The upper arm of a hand-posed desk robot links shoulder and elbow, 46 mm apart; the figure needs 400 a year. Offsets count outward from its inner face. At the shoulder it turns on a 5.46 mm journal whose 6.8 mm flange holds it at 1.6. A 32 N wave spring, 8.9 mm across, pushes on the inner face, and a fixed step 13 mm in diameter stands 0.2 mm inside. At the elbow the hand's inner face lies at 2.25. A pivot there has a 3.96 mm shoulder at 1.5 and a 2.5 mm tail that is flared to 3.4 mm, flush with the inner face. A 0.75 mm spring, 5.7 mm across, sits round the pivot under the hand. Somebody may push the hand sideways with 10 N, 62 mm from the shoulder.

Flat sheet suits both joints, so the arm is laser cut from 2 mm 6061-T6 and then machined only where it fits something. At the shoulder a 7 mm spot face leaves exactly 1.6 mm under the flange, so variation in the sheet's thickness does not reach the joint's end play. The bore there is 5.5 mm.

At the elbow a well 6 mm wide and 0.5 mm deep takes the spring and leaves 0.25 mm of air to the hand. The 2.6 mm hole is countersunk to 3.4 mm on the inner face for the flared tail.

The push gives 10 × 62 = 620 N mm. Across the shoulder bore the modulus is 4.5 mm³, so the stress stays below 138 MPa, about half of yield. The shoulder end has a radius of 6.5 mm, enough to bear on the fixed step, and the elbow end 7.5 mm. Gently curved flanks widen the arm to 16.8 mm between them.

The part in CadQuery (millimetres):

```python
"""Upper arm."""

import math
import cadquery as cq

LEAD_IN = 0.3
ELBOW_SPRING_H = 0.75
ELBOW_WELL_D = 6
PIVOT_D = 5.5
ARM_T = 2
ARM_L = 46
ARM_TOP_R, ARM_END_R, ARM_FLANK_R = 6.5, 7.5, 200
HUB_D, HUB_T, HUB_LEAD_IN = 7, 1.6, 0.15  # spot face for the sleeve's flange; it takes out the scatter of the sheet
ARM_GAP = 0.25  # air between upper arm and hand; twice the scatter of the sheet
RIVET_SET_D = 3.4
RIVET_HOLE_D = 2.6
WELL_DEPTH = ELBOW_SPRING_H - ARM_GAP


def arm_outline():
    """Two round ends, joined by flanks that are tangent to both."""
    a, b = ARM_FLANK_R - ARM_TOP_R, ARM_FLANK_R - ARM_END_R
    x = (a * a - b * b + ARM_L**2) / (2 * ARM_L)
    centre, elbow = cq.Vector(x, -math.sqrt(a * a - x * x)), cq.Vector(ARM_L, 0)
    top = centre.normalized() * -ARM_TOP_R
    end = elbow + (elbow - centre).normalized() * ARM_END_R
    crest = centre.y + ARM_FLANK_R
    return (
        cq.Workplane("XY")
        .moveTo(top.x, top.y)
        .threePointArc((x, crest), (end.x, end.y))
        .threePointArc((ARM_L + ARM_END_R, 0), (end.x, -end.y))
        .threePointArc((x, -crest), (top.x, -top.y))
        .threePointArc((-ARM_TOP_R, 0), (top.x, top.y))
        .close()
    )


arm = (
    arm_outline()
    .extrude(ARM_T)
    .copyWorkplane(cq.Workplane("XY", origin=(0, 0, ARM_T)))
    .circle(HUB_D / 2)
    .cutBlind(HUB_T - ARM_T)
    .copyWorkplane(cq.Workplane("XY", origin=(0, 0, HUB_T)))
    .cskHole(PIVOT_D, PIVOT_D + 2 * HUB_LEAD_IN, 90)
    .copyWorkplane(cq.Workplane("XY", origin=(ARM_L, 0, ARM_T)))
    .circle(ELBOW_WELL_D / 2)
    .cutBlind(-WELL_DEPTH)
    .copyWorkplane(cq.Workplane("YX", origin=(ARM_L, 0, 0)))
    .cskHole(RIVET_HOLE_D, RIVET_SET_D, 90)
)

result = arm
```
